This is the upper shell of a floating, radio-controlled ray for pools. It gives the toy its brown, ray-like top and closes a hull that floods. Datum: x from the nose, y from the middle, z up from the keel of the battery cover, which hangs below the lower shell.

- Meets the lower shell on a cambered seam: z 26.5 at the nose, 28 at the tail, rising to 53.5 at the leading edge at y ±100. Span 254 mm.
- 2 mm tapping screws come from below at (15, 0), (107, ±38), (82, ±79), (78.5, ±66.5) and (160, 0).
- Pegs of the lower shell, 1.8 mm across and 2.6 mm long, at (46, ±52) and (90, ±116).
- Eye lenses, 11.4 x 7.6 mm, at (29.5, ±23.5), put in from inside.
- Clears an aerial mast at x 54 to 61, up to z 50.
- The tail's collar, 9.8 mm wide and 10.4 high, enters at x 165.5. Its tang, 7.6 mm wide and 4.4 high, reaches on to x 153.4, and the screw at (160, 0) goes through it.
- Must drain and let air back in.
- Lifted by a wing tip: 5 N.
- 50,000 a year.

A large, curved, coloured shell in this number calls for injection moulding. I use ABS because it is tough and takes paint. The wall is 1.8 mm. At y 45 the wing is about 100 mm long, so as a flat plate the skin alone has 100 x 1.8² / 6 = 54 mm3, and 5 N at 82 mm gives 8 MPa; nearer the tip it stays below 9. A rib 2.2 mm deep stiffens each wing's root.

The parting line follows the seam, so it disappears in the joint. Screw bosses are 4.2 mm across with 1.6 mm pilot holes, and all open downward with the mould. The peg sockets are 1.74 mm, so they grip the 1.8 mm pegs and hold the seam shut at the tips, where there is no screw.

Six gill slits, 2.4 mm at their widest, let water through. Two 2.6 mm vents open at (85, ±41), and a 4 x 1.8 mm slot behind the fin's cone lets air into the hump. The shell is sprayed brown after moulding.

The part in build123d (millimetres):

```python
"""Back."""

import functools
import math
from bisect import bisect
from build123d import *

WALL = 1.8
DRAFT = 1
HALF_SPAN = 127
SEAM_Z = 27.5  # the seam's level under the hump
WING = [(0, 0, 26.5, 162, 28, 19, 8, 6), (9, 0, 26.5, 160.5, 28, 19, 7.5, 6), (16, 2, 26.5, 157, 28, 18, 6, 6),
        (25, 9.5, 27, 149, 27.5, 13, 4.5, 6), (34, 19.5, 28, 140.5, 26, 7.5, 3.5, 6.5), (45, 30.5, 30.5, 131.5, 24.5, 4, 3.5, 7.5),
        (60, 42, 36.5, 120.5, 23, 3, 3.5, 8.5), (70, 49.5, 43.5, 114.5, 22.5, 3, 3, 8), (80, 57, 49, 109, 23, 3, 3, 7),
        (90, 64.5, 52.5, 104.5, 24.5, 3, 3, 6), (100, 71.5, 53.5, 100.5, 27.5, 3, 3, 5.5), (110, 77.5, 50.5, 97.5, 31.5, 3, 3, 5),
        (120, 83.5, 44, 95.5, 35, 3, 3, 4.5), (128, 87.5, 37, 94.5, 36, 2.5, 2.5, 3)]
BACK = [(0, 42, 24), (15, 45.5, 24.5), (35, 49.5, 25), (55, 52.5, 25.5), (80, 52, 26), (105, 49, 24), (125, 47, 19), (145, 45, 16), (165, 41, 15)]  # x, crest z, half width of the hump
BELLY = [(0, 19.5, 24), (20, 16, 25), (45, 15, 27), (80, 14.5, 27), (110, 15, 26), (135, 19.5, 21), (165, 22, 15)]  # x, keel z, half width of the bulge
EDGE_FRONT, EDGE_REAR, EDGE_UNDER = 6, 3, 2.5  # the wing's edges above the seam, and its underside below it
TIP_ROUND = 6
CLEFT = (3.5, 3.2, 9)  # between the lobes of the nose: depth, half width, length
BROW = (33, 24, 3.5, 13, 7.5)  # the swelling round each eye: x, y, height, half length, half width
FIN = (137, 10.5, 10, 4.5, 5)  # the dorsal fin's cone: x, height, run in front and behind, half width
BLADE_FIN = [(136, 49), (138, 52.5), (140, 53), (143, 51.8), (146, 51.5), (148, 52), (150, 50.3), (152, 47.3), (154, 46.4), (156, 45), (158, 42.3), (159, 39.8)]  # the stepped blade behind it: x, z
BLADE_FIN_T = 3.8
RIM_DRAFT = 0.06
SKIRT = 3  # a skin runs this far past the seam before it is trimmed
STATIONS = [0, 1.3, 2.8, 4.5, 6.5, 8.7, *(11 + 2.5 * k for k in range(12)), 41.5, 45, *range(49, 114, 4), 116.5, 119.5, 122, 124, 125.5, 126.5, HALF_SPAN]
LOBE = (155, 14, 28, 9, 7.8)  # pelvic lobe: x and y of its fullest place, length in front and behind, radius
STUB = (151, 165.5, 7.2, 12.8, 5.5)  # tail stub: from x, to x, half width, height above and below the seam
STUB_Z = WING[0][4]
GILLS = [((120.5, 19), (128, 31)), ((115, 26.5), (122.5, 39)), ((110, 32), (116.5, 45))]  # inner and outer end
SLIT_W, SLIT_END, SLIT_BOW = 2.4, 1.2, 0.7
SPAR, SPAR_H = (73.5, 36, 82), 2.2  # a rib under each wing's root: x, from y, to y
VENT, VENT_D = (85, 41), 2.6
FIN_VENT = (140, 4, 1.8)  # behind the fin's cone, so that the hump drains after a ducking: x, length, width
EYE_AT = (29.5, 23.5)
EYE_TURN = 22
EYE_L = 11.4
EYE_W = 7.6
EYE_SEAT_Z = 37
PILOT = 1.6
PLAY = 0.3  # across a moulded piece in its seat
BOSS = 4.2
FLOOR = 1.2  # under a screw's head, and behind a blind hole
SHELL_SCREWS = [(15, 0, 34), (107, 38, 24), (107, -38, 24), (82, 79, 28.2), (82, -79, 28.2)]  # x, y, z of the head's seat
TAIL_SCREW = (160, 0, STUB_Z - FLOOR)  # closes the stub, and goes through the tail plug's tang
WING_PEGS = [(46, 52, 1), (90, 116, -0.6)]  # tight pegs hold the seam shut ahead of the screws and at the tips: x, y, the socket's mouth above the seam
WING_PEG_D, WING_PEG_IN, WING_PEG_PRESS = 1.8, 2.6, 0.06
RIB = 1.1
DRIVE_Y = 52
GUARD_SCREW_X = 78.5
GUARD_SCREWS = [(-14.5, 20), (14.5, 23.3)]  # y outward from the drive's axis, z of the belly's pad
WING_BOSS_Z = 27.5  # the outer guard screw goes on into the back
COLLAR, TANG, SPIGOT_PLAY = (162.6, 4.9, 10.4), (153.4, 3.8, 4.4), 0.1  # from x, half width, height above the seam
TANG_RIB = (154.9, 6.5)  # x, half width
GABLE = [(1, 0), (0.99, 0.12), (0.93, 0.24), (0.55, 0.8), (0.42, 1), (0, 1)]  # half sections, as shares of width and height
SOLE = [(1, 0), (0.99, 0.35), (0.93, 0.8), (0.75, 1), (0.4, 1), (0, 1)]
SIDES = (-1, 1)


def spline(rows, column, mirrored=False):
    """A natural cubic through one column of a table, as a function of its first column."""
    points = [(row[0], row[column]) for row in rows]
    at, value = zip(*([(-a, v) for a, v in points[:0:-1]] if mirrored else []), *points)
    step, bend = [b - a for a, b in zip(at, at[1:])], [0.0] * len(at)
    for _ in range(40):
        for i in range(1, len(at) - 1):
            turn = (value[i + 1] - value[i]) / step[i] - (value[i] - value[i - 1]) / step[i - 1]
            bend[i] = (6 * turn - step[i - 1] * bend[i - 1] - step[i] * bend[i + 1]) / (2 * (step[i - 1] + step[i]))

    @functools.cache
    def curve(s):
        i = min(max(bisect(at, s) - 1, 0), len(step) - 1)
        t = (s - at[i]) / step[i]
        c = min(max(t, 0), 1)
        return value[i] + t * (value[i + 1] - value[i]) + step[i] ** 2 / 6 * (((1 - c) ** 3 - 1 + c) * bend[i] + (c**3 - c) * bend[i + 1])

    return curve


lead_x, lead_z, trail_x, trail_z, lead_round, trail_round, wing_thickness = (spline(WING, column, True) for column in range(1, 8))
crest_z, hump_width, keel_z, bulge_width = spline(BACK, 1), spline(BACK, 2), spline(BELLY, 1), spline(BELLY, 2)


def bell(*s):
    return math.exp(-sum(v * v for v in s))


def steepness(height, x, y, step=1.5):
    """How much thicker a wall on that surface is along z than square to it."""
    return math.hypot(1, (height(x + step, y) - height(x - step, y)) / (2 * step), (height(x, y + step) - height(x, y - step)) / (2 * step))


def chord_share(x, y):
    """0 at the leading edge, 1 at the trailing edge; it starts level."""
    eased = lambda run: math.hypot(max(run, 0), 2) - 2
    return min(eased(x - lead_x(y)) / eased(trail_x(y) - lead_x(y)), 1)


def seam_z(x, y):
    """The cambered face on which back and belly meet."""
    t, sag = chord_share(x, y), 1 + 1.2 * bell((abs(y) / 95) ** 3)
    return trail_z(y) + (lead_z(y) - trail_z(y)) * (1 - t) ** (sag + 0.4)


def back_z(x, y):
    t, s = chord_share(x, y), abs(y) / hump_width(x)
    wing = EDGE_FRONT + (EDGE_REAR - EDGE_FRONT) * t + (wing_thickness(y) - (EDGE_FRONT + EDGE_REAR) / 2) * 4 * t * (1 - t)
    hump = (crest_z(x) - SEAM_Z - wing_thickness(0)) * (0.84 * math.exp(-0.7 * s ** (3.6 - x / 105)) + 0.16 * bell(s / 1.7))
    return seam_z(x, y) + wing + hump + BROW[2] * bell((x - BROW[0]) / BROW[3], (abs(y) - BROW[1]) / BROW[4])


def belly_z(x, y):
    plate = EDGE_UNDER * (1 + (steepness(seam_z, x, y, 3) - 1) * 0.7) * (1 - 0.5 * bell((HALF_SPAN - abs(y)) / 16))
    return seam_z(x, y) - plate - (SEAM_Z - EDGE_UNDER - keel_z(x)) * math.exp(-0.7 * (abs(y) / bulge_width(x)) ** 3)


def fin_z(x, y, inset):
    return (FIN[1] - 1.5 * inset) * bell((x - FIN[0]) / (FIN[2 if x < FIN[0] else 3] - 0.6 * inset), y / (FIN[4] - 0.6 * inset))


def bspline(poles):
    inner = range(1, len(poles) - 3)
    return Edge.make_bspline(poles, [0] * 4 + list(inner) + [len(poles) - 3] * 4, 3)


def closed(edge, z):
    """An upright section: the edge, and three lines that close it at level z."""
    a, b = edge @ 0, edge @ 1
    corners = [b, Vector(b.X, b.Y, z), Vector(a.X, a.Y, z), a]
    return Wire([edge, *(Edge.make_line(p, q) for p, q in zip(corners, corners[1:]))])


def skin_section(y, side, inset):
    """The section of the back (side 1) or the belly (side -1) at y, inset from the outside."""
    height = back_z if side > 0 else belly_z
    tip = math.sqrt(1 - (max(abs(y) - HALF_SPAN + TIP_ROUND, 0) / (TIP_ROUND + 0.6)) ** 2)
    narrowing = (1 - tip) * (trail_x(y) - lead_x(y)) / 2
    front, rear = (inset * math.hypot(1, edge(y + 0.5) - edge(y - 0.5)) for edge in (lead_x, trail_x))
    cleft = CLEFT[0] * bell(y / (CLEFT[1] + inset))
    a, b = lead_x(y) + narrowing + front, trail_x(y) - narrowing - rear
    round_a, round_b = (min(max(r - gone, 1.2), 0.4 * (b - a)) for r, gone in ((lead_round(y), front), (trail_round(y), rear)))
    turns = [math.radians(angle) for angle in (0, 14, 30, 46, 62, 77)]
    run = b - round_b - a - round_a
    spots = [(a + round_a * (1 - math.cos(t)), math.sin(t), 1) for t in turns]
    spots += [(a + round_a + run * (k / 48 - 0.09 * math.sin(2 * math.pi * k / 48)), 1, 0) for k in range(49)]
    spots += [(b - round_b * (1 - math.cos(t)), math.sin(t), -1) for t in turns[::-1]]
    poles = []
    for x, share, lean in spots:
        rise = side * (height(x, y) - seam_z(x, y)) - inset * steepness(height, x, y) + (side > 0) * fin_z(x, y, inset)
        rise = max(rise, 0.6 + (WALL - inset) * 0.5) * (0.4 + 0.6 * tip)
        shift = lean * RIM_DRAFT * rise * share * (1 - share**2) + cleft * bell((x - a) / CLEFT[2])
        poles.append((x + shift, y, seam_z(x, y) + side * rise * share))
    skirts = [(x + way * SKIRT * RIM_DRAFT, y, z - side * SKIRT) for (x, _, z), way in ((poles[0], -1), (poles[-1], 1))]
    return closed(bspline([skirts[0], *poles, skirts[1]]), SEAM_Z + 10 - side * (30 + inset))


@functools.cache
def skin(side, inset=0.0):
    """The wings and body as one loft from tip to tip; with an inset, the room in it, which ends short of the tips."""
    reach = HALF_SPAN if not inset else (114 if side > 0 else 98) + 4 * (inset < WALL)
    half = [y for y in STATIONS if y <= reach]
    return Solid.make_loft([skin_section(y, side, inset) for y in [-y for y in half[:0:-1]] + half])


@functools.cache
def under_seam():
    """All that lies below the seam."""
    half, sections = [*range(0, 125, 4), HALF_SPAN + 1], []
    for y in [-y for y in half[:0:-1]] + half:
        a, b = lead_x(y), trail_x(y)
        xs = [-25, a - 8, a - 2, *(a + (b - a) * (k / 20) ** 1.5 for k in range(21)), b + 2, b + 8, 195]
        sections.append(closed(bspline([(x, y, seam_z(x, y)) for x in xs]), -20))
    return Solid.make_loft(sections)


def post(x, y, root, end, d, draft=DRAFT):
    """A boss or core pin along z, d across at its free end."""
    plane = Plane((x, y, root), x_dir=(1, 0, 0), z_dir=(0, 0, end - root))
    tall = abs(end - root)
    return Solid.make_cone(d / 2 + tall * math.tan(math.radians(draft)), d / 2, tall, plane) if draft else Solid.make_cylinder(d / 2, tall, plane)


def bore(x, y, z0, z1, d):
    return post(x, y, z0, z1, d, 0)


def rib(x0, x1, y, root, top):
    more = abs(top - root) * math.tan(math.radians(0.6))
    ends = [Wire.make_rect(x1 - x0 + 2 * g, RIB + 2 * g, Plane(((x0 + x1) / 2, y, z))) for g, z in ((more, root), (0, top))]
    return Solid.make_loft(ends, ruled=True)


def cross_rib(x, half, root, top):
    return rib(-half, half, 0, root, top).rotate(Axis.Z, 90).translate((x, 0, 0))


def pilot(x, y, mouth, end, d=PILOT, draft=0.6):
    """A blind hole with a lead-in at its mouth, d across at half its depth."""
    narrow = d - abs(end - mouth) * math.tan(math.radians(draft))
    return [post(x, y, mouth, end, narrow, draft), post(x, y, mouth, mouth + math.copysign(0.4, end - mouth), d - 0.2, 40)]


def level_ellipse(x0, x1, half, z):
    return Wire([Edge.make_ellipse((x1 - x0) / 2, half, Plane.XY.shift_origin((0, 0, 0)).offset(z))]).translate(((x0 + x1) / 2, 0, 0))


def arch(x, half, z, high, shape, lean=0.0):
    """An open half section across x, standing on (or hanging from) level z."""
    right = [(x - lean * abs(high) * h, half * w, z + high * h) for w, h in shape]
    return bspline(right + [(px, -py, pz) for px, py, pz in right[-2::-1]])


def shut(edge):
    return Wire([edge, Edge.make_line(edge @ 1, edge @ 0)])


def slit(inner, outer, side):
    """A bowed gill slit, cut along z; it narrows toward both ends."""
    a, b = Vector(inner[0], side * inner[1], 5), Vector(outer[0], side * outer[1], 5)
    along = (b - a).normalized()
    across = Vector(along.Y, -along.X, 0) * side
    middle, end = (a + b) / 2 + across * SLIT_BOW, SLIT_END / 2
    edges = [Edge.make_three_point_arc(a + across * end * s, middle + across * SLIT_W / 2 * s, b + across * end * s) for s in SIDES]
    edges += [Edge.make_three_point_arc(p + across * end, p + along * end * s, p - across * end) for p, s in ((a, -1), (b, 1))]
    return Solid.extrude(Face(Wire(edges)), (0, 0, 55))


def egg(front, rear, radius):
    """Round about x, and fullest at x = 0."""
    arcs = [Edge.make_ellipse(front, radius, start_angle=90, end_angle=180), Edge.make_ellipse(rear, radius, start_angle=0, end_angle=90)]
    return Solid.revolve(Face(Wire([*arcs, Edge.make_line((-front, 0, 0), (rear, 0, 0))])), 360, Axis.X)


def blade_fin():
    """A thin blade with a rounded crest, lofted along x."""
    crest, x0, x1 = spline(BLADE_FIN, 1), BLADE_FIN[0][0], BLADE_FIN[-1][0]

    def section(x):
        half = BLADE_FIN_T / 2 * (1 - 0.3 * (x - x0) / (x1 - x0))
        flank = [(x, half + 0.6, 20), (x, half + 0.1, crest(x) - 7), (x, half, crest(x) - 3), (x, 0.6 * half, crest(x))]
        return shut(bspline([*flank, (x, 0, crest(x)), *[(x, -y, z) for _, y, z in flank[::-1]]]))

    return Solid.make_loft([section(x0 + k) for k in range(x1 - x0 + 1)])


def tail_end(side, inset=0.0):
    """The two pelvic lobes and the tail stub, on that side of the seam."""
    x, y, front, rear, radius = LOBE
    lobes = [egg(front - 3 * inset, rear - inset, radius - inset).rotate(Axis.X, -90 * side).translate((x, s * y, STUB_Z - side * 1.2)) for s in SIDES]
    x0, x1, half, above, below = STUB
    high, shape = (above, GABLE) if side > 0 else (below, SOLE)
    foot = 1 + inset / 4
    ends = [shut(arch(at, half - 1.05 * inset + more, STUB_Z - side * foot, side * (high + foot - inset - more), shape, 0.02))
            for at, more in ((x0 + inset, 0.3), (x1 - 0.85 * inset, 0))]
    return [*lobes, Solid.make_loft(ends, ruled=True)]


def eye_place(side):
    return Location((EYE_AT[0], side * EYE_AT[1], EYE_SEAT_Z), (0, 0, 180 * (side > 0) + side * EYE_TURN))


def eye_prism(grow, z0, z1, taper=DRAFT):
    """The lens's plan, grown all round; it narrows from z0 to z1."""
    less = abs(z1 - z0) * math.tan(math.radians(taper))
    return Solid.make_loft([level_ellipse(-EYE_L / 2 - g, EYE_L / 2 + g, EYE_W / 2 + g, z) for g, z in ((grow, z0), (grow - less, z1))], ruled=True)


def wing_bosses():
    """x, y and z of the free end of each boss in the back that takes a guard's outer screw."""
    return [(GUARD_SCREW_X, s * (DRIVE_Y + GUARD_SCREWS[1][0]), WING_BOSS_Z) for s in SIDES]


def back_bosses():
    """The same for every screw boss in the back; the last stands on the tail plug's tang."""
    return [(x, y, z + FLOOR) for x, y, z in SHELL_SCREWS] + wing_bosses() + [(*TAIL_SCREW[:2], STUB_Z + TANG[2] + SPIGOT_PLAY)]


def wing_pegs():
    """x, y and z of the mouth of each peg's socket in the back; the first pair is in bosses, the second in the solid tips."""
    return [(x, s * y, round(seam_z(x, y) + lift, 1)) for x, y, lift in WING_PEGS for s in SIDES]


def collar(x0, x1, grow=0.0):
    """The gabled prism of the tail plug's collar, from just under the seam; grown, the stub's mouth."""
    _, half, high = COLLAR
    return Solid.make_loft([shut(arch(x, half + grow, STUB_Z - 1, high + 1 + grow, GABLE, lean)) for x, lean in ((x0, -0.02), (x1, 0))], ruled=True)


def stub_mouth():
    return collar(COLLAR[0], STUB[1] + 0.6, SPIGOT_PLAY)


def spar(x, y0, y1):
    """A rib that follows the inside of the back across y and runs out at both ends."""
    ys = [y0 + (y1 - y0) * k / 12 for k in range(13)]
    inside = [back_z(x, y) - WALL * steepness(back_z, x, y) for y in ys]
    root = bspline([(x - RIB / 2, y, z + 0.8) for y, z in zip(ys, inside)])
    crest = bspline([(x - RIB / 2, y, z + 0.4 - (SPAR_H + 0.4) * min(k / 2, (12 - k) / 2, 1)) for k, (y, z) in enumerate(zip(ys, inside))])
    return Solid.extrude(Face(Wire([root, crest, *(Edge.make_line(root @ end, crest @ end) for end in (0, 1))])), (RIB, 0, 0))


def roof_z(x, y):
    return STUB_Z + STUB[3] - 0.5 if x > STUB[0] else back_z(x, y) - (1 if x < WING[0][5] else 0)


@functools.cache
def make_back():
    with BuildPart() as back:
        add(skin(1))
        add(tail_end(1))
        add(blade_fin())
        add(under_seam(), mode=Mode.SUBTRACT)
        add(skin(1, WALL), mode=Mode.SUBTRACT)
        add(tail_end(1, WALL), mode=Mode.SUBTRACT)
        *bosses, tail_boss = sorted((post(x, y, roof_z(x, y) + 3, z, BOSS, 0.6) for x, y, z in back_bosses() + wing_pegs()[:2]), key=lambda boss: boss.center().X)
        collars = [eye_prism(1.5, 14, 0).moved(eye_place(s)) for s in SIDES]
        with BuildSketch(Plane.XY.offset(STUB_Z), mode=Mode.PRIVATE) as notch:
            with Locations((TANG_RIB[0], 0)):
                Rectangle(4 * RIB, 2 * (TANG[1] + SPIGOT_PLAY))
        bosses.append(cross_rib(*TANG_RIB, STUB_Z + STUB[3] + 1, STUB_Z + SPIGOT_PLAY) - extrude(notch.sketch, TANG[2] + SPIGOT_PLAY, taper=0.6, mode=Mode.PRIVATE))
        add([*skin(1, WALL / 2).intersect(Compound(bosses + collars)), *tail_boss.intersect(tail_end(1, WALL / 2)[-1])])
        add([spar(SPAR[0], s * SPAR[1], s * SPAR[2]) for s in SIDES])
        add([bore(x, y, z - 2, z + WING_PEG_IN + 0.3, WING_PEG_D - WING_PEG_PRESS) for x, y, z in wing_pegs()], mode=Mode.SUBTRACT)
        add([cut for x, y, z in back_bosses() for cut in pilot(x, y, z, roof_z(x, y) - 2)], mode=Mode.SUBTRACT)
        add([eye_prism(PLAY / 2, 0, 14).moved(eye_place(s)) for s in SIDES], mode=Mode.SUBTRACT)
        add([slit(*ends, s) for ends in GILLS for s in SIDES], mode=Mode.SUBTRACT)
        add([bore(VENT[0], s * VENT[1], 20, 50, VENT_D) for s in SIDES], mode=Mode.SUBTRACT)
        with BuildSketch(Plane.XY.offset(BLADE_FIN[0][1] + 7)):
            with Locations((FIN_VENT[0], 0)):
                SlotOverall(FIN_VENT[1], FIN_VENT[2])
        extrude(amount=-16, taper=0.5, mode=Mode.SUBTRACT)
        add(stub_mouth(), mode=Mode.SUBTRACT)
    return back.part


result = make_back()
```
